- Carries the tool flange of a robot arm and houses the tool's circuit board and socket. Heights are from the face that meets the last drive.
- Drive flange, 65 mm across: 39.9 mm spigot 3 mm high, eight M4 on a 50 mm circle, 4 mm dowel midway. Water must stay outside the screws.
- The drive's dirt seal rubs on the same face at about 80 mm diameter. The housing behind is 90 mm across.
- Tool flange: plate 84.7 x 4, its outer face at 63 mm; spigot 69.95 x 6 with O-ring; eight M3 on a 76 mm circle.
- Board: 69 mm across, four M3 on a 61 mm circle, 2 mm spacers, underside at 15 mm.
- Panel socket at 31 mm, M10 x 0.75, sealed under its 12 mm hexagon.
- Two M4 ports for leak testing the finished arm.
- Holds 5 kg; 55 N m peak, bending or turning. Dipped in water.
- 100 a year.

Everything here sits round one axis, so the sleeve is turned from 6061-T6, and only the holes and the socket's seat need milling. It is 90 mm outside to match the housing, which also gives the dirt seal a full face to rub on.

The lower end is a thick floor with the 40 mm pilot and the M4 threads. These open into the inside, so an O-ring groove of 57 mm bore runs outside them. The floor's ledge at 13 mm takes the board's spacers, and its screws are turned 22.5° to fall between the M4 holes.

The 70 mm bore passes the board and centres the tool flange's spigot. Between 15 and 48 mm it is recessed to 82 mm, which leaves a 4 mm wall and takes weight off the arm's far end. Above that the wall stays thick for the flange's M3 threads.

The socket gets a 14.5 mm flat seat for its O-ring. The test ports lie 45° to each side.

The part in build123d (millimetres):

```python
"""Tool sleeve."""

import math
from types import SimpleNamespace
from build123d import *

WALL_DEPTH = 16
COUPLING_WALL = 10
DOWEL = 4
DOWEL_SLIP = 0.2
ROTOR_BEARING_WIDTH = 7
END_TURNS = 4
SPRING_ROOM = 2
SHIELD_FLANGE = 2
BRAKE_WIDTH = 10
HEAD_WIDTH = 7
CARRIER_BOSS = 5
CARRIER_POST = 7.5
FACE_CORD, FACE_GROOVE = 1.5, (2, 1.15)  # O-rings in a face: width, depth


def drive_sizes(**sizes):
    """A drive's sizes, and the heights that follow from them: z = 0 is the housing's front face, the motor lies behind it."""
    m = SimpleNamespace(**{"nest": 0, "others": {}, "seat_screw": None, **sizes})
    if not m.seat_screw:  # one ring of screws holds bearing, gear and motor
        m.seat_d, m.seat_pcd, m.seat_n, m.seat_pilot = m.gear_d, m.gear_pcd, m.gear_n, m.case_bore
    m.seat_thread = (m.seat_screw or m.gear_screw)[0]
    m.z_cup = -WALL_DEPTH - m.bearing_w
    m.z_spline = m.z_cup - m.case_w
    m.z_motor = m.z_spline - m.spline_w
    m.z_flange = m.z_motor - m.motor_flange
    m.z_cam = m.z_motor + 2
    m.z_front = m.z_motor - 0.5
    m.z_collar = m.z_front - ROTOR_BEARING_WIDTH
    m.z_stack = m.z_collar - 1 - END_TURNS
    m.z_shield = m.z_stack - m.stack - END_TURNS - 1
    m.z_rear = m.z_shield + m.nest  # the rear bearing may reach under the winding
    m.z_barrel = m.z_rear - ROTOR_BEARING_WIDTH - SPRING_ROOM
    m.z_brake = m.z_barrel - SHIELD_FLANGE
    m.z_encoder = m.z_brake - BRAKE_WIDTH
    m.z_head = m.z_encoder - HEAD_WIDTH
    m.z_board = m.z_head - CARRIER_POST
    m.z_shaft = m.z_encoder - 1.2
    m.z_tube = m.z_head - CARRIER_BOSS
    m.z_shield_screw = m.z_barrel + 4.2
    m.z_lead = m.z_shield + 3.5
    m.nose = m.journal - 2
    m.tube_end = m.tube - 0.8
    return m


SMALL_SIZES = dict(  # strain wave gear size 17, motor 43
    name="Small", track=65, seal_d=80, link_pcd=50, link_n=8, link_screw=(4, 12), link_sink=(8, 4.4), link_ring=57, pilot=40, hub=36, tube=14, passage=12,
    gear_d=60, gear_pcd=54, gear_n=8, bearing_w=11, case_w=17.5, case_bore=48, spline_w=6.5, cup=43, v_ring=(3, 4.5),
    boss_d=30, boss_w=3, boss_pcd=22, boss_n=9, boss_screw=(4, 20), motor_pilot=48, motor_flange=4, flange_d=59.8, barrel=48, stator=43, air_gap=28, stack=16,
    journal=20, bearing_d=32, spring=(0.25, 2.9), shaft_bore=15, shield_screw=6, shield_hole=9, brake_d=44, brake_pcd=37.5, brake_screw=(2.5, 25), head_d=44, head_room=32, code_ring=23, steady=(17, 23), ear_x=30.1)
SMALL = drive_sizes(**SMALL_SIZES, wall_bore=44, race=38, gear_screw=(3, 45), guide_pin=(3, 45))  # axes 5 and 6
SLEEVE_D, SLEEVE_L, SLEEVE_EDGE, PORT_Z, TEST_PORT_ANGLES, TEST_PLUG, SOCKET_SEAT = 90, 63, 2, 31, (45, -45), (4, 5), 14.5
SOCKET_THREAD = 10
SLEEVE_BORE = 70
LEDGE_D = 56
LEDGE_Z = 13
PLATE_D = 85
PLATE_T = 4
PLATE_PCD = 76
PLATE_N = 8
SLEEVE_RECESS = (82, 15, 48)  # diameter, from, to
TOOL_BOARD_PCD = 61
TOOL_BOARD_TURN = 22.5


def section(corners):
    """A half section in XZ from (diameter, z) corners; a third number chamfers the corner, or rounds it if negative."""
    face = Face(Wire.make_polygon([(d / 2, z) for d, z, *_ in corners]))
    for d, z, *edge in corners:
        if edge:
            corner = [face.vertices().sort_by_distance((d / 2, z, 0))[0]]
            face = face.chamfer_2d(edge[0], edge[0], corner) if edge[0] > 0 else face.fillet_2d(-edge[0], corner)
    return face.rotate(Axis.X, 90)


def ring(inner, outer, z0, z1, edge=0):
    """The section of a plain ring or groove, with its corners chamfered by edge."""
    return section([(d, z, edge) if edge and d else (d, z) for d, z in ((inner, z0), (outer, z0), (outer, z1), (inner, z1))])


def polar(r, angle):
    return r * math.cos(math.radians(angle)), r * math.sin(math.radians(angle))


def circle_of(pcd, count, start=0):
    return [polar(pcd / 2, start + 360 * k / count) for k in range(count)]


def radial(angle, r, z):
    """A place on a barrel, its z pointing outward."""
    return Rot(0, 0, angle) * Pos(r, 0, z) * Rot(0, 90, 0)


def drill(d, depth, places, on=Location()):
    """Holes from the plane `on` down its -z."""
    with Locations([on * Pos(*p) for p in places]):
        Cylinder(d / 2, depth, align=(Align.CENTER, Align.CENTER, Align.MAX), mode=Mode.SUBTRACT)


FLIP = Rot(180, 0, 0)


def cut_face_groove(ring_bore, on):
    middle = ring_bore + FACE_CORD
    groove = ring(middle - FACE_GROOVE[0], middle + FACE_GROOVE[0], -FACE_GROOVE[1], 0)
    revolve(groove.moved(on), Axis.Z.located(on), mode=Mode.SUBTRACT)


def link_holes(m):
    return circle_of(m.link_pcd, m.link_n)


def link_dowel(m):
    return [polar(m.link_pcd / 2, 180 / m.link_n)]


def cut_coupling(m, face, depth=COUPLING_WALL):
    """Where a link takes a drive's output flange: threads, dowel hole and O-ring groove. The face's z points out of the link."""
    drill(m.link_screw[0], depth, link_holes(m), face)
    drill(DOWEL + DOWEL_SLIP, depth, [(x, -y) for x, y in link_dowel(m)], face)
    cut_face_groove(m.link_ring, face)


BLIND_M3 = 8
PLATE_Z = SLEEVE_L - PLATE_T
SLEEVE_OUTSIDE = [(SLEEVE_D, 0, 0.5), (SLEEVE_D, SLEEVE_L, -SLEEVE_EDGE)]
SLEEVE_INSIDE = [(PLATE_D, SLEEVE_L, 0.3), (PLATE_D, PLATE_Z), (SLEEVE_BORE, PLATE_Z, 0.8), (SLEEVE_BORE, LEDGE_Z), (LEDGE_D, LEDGE_Z),
                 (LEDGE_D, COUPLING_WALL), (SMALL.pilot, COUPLING_WALL, 0.5), (SMALL.pilot, 0, 0.5)]
PLATE_HOLES = circle_of(PLATE_PCD, PLATE_N, 180 / PLATE_N)
TOOL_BOARD_HOLES = circle_of(TOOL_BOARD_PCD, 4, -TOOL_BOARD_TURN)
SOCKET_FACE = radial(0, SLEEVE_D / 2 - 0.6, PORT_Z)
TEST_PORTS = [radial(a, SLEEVE_D / 2, PORT_Z) for a in TEST_PORT_ANGLES]

with BuildPart() as sleeve:
    revolve(section(SLEEVE_OUTSIDE + SLEEVE_INSIDE), Axis.Z)
    revolve(ring(SLEEVE_BORE - 1, *SLEEVE_RECESS), Axis.Z, mode=Mode.SUBTRACT)
    cut_coupling(SMALL, FLIP, LEDGE_Z)
    drill(3, BLIND_M3, PLATE_HOLES, Pos(0, 0, PLATE_Z))
    drill(3, BLIND_M3 + 1, TOOL_BOARD_HOLES, Pos(0, 0, LEDGE_Z))
    drill(SOCKET_SEAT, 1, [(0, 0)], SOCKET_FACE * Pos(0, 0, 1))
    drill(SOCKET_THREAD, 11, [(0, 0)], SOCKET_FACE)
    for port in TEST_PORTS:
        drill(TEST_PLUG[0], 11, [(0, 0)], port)

result = sleeve.part
```
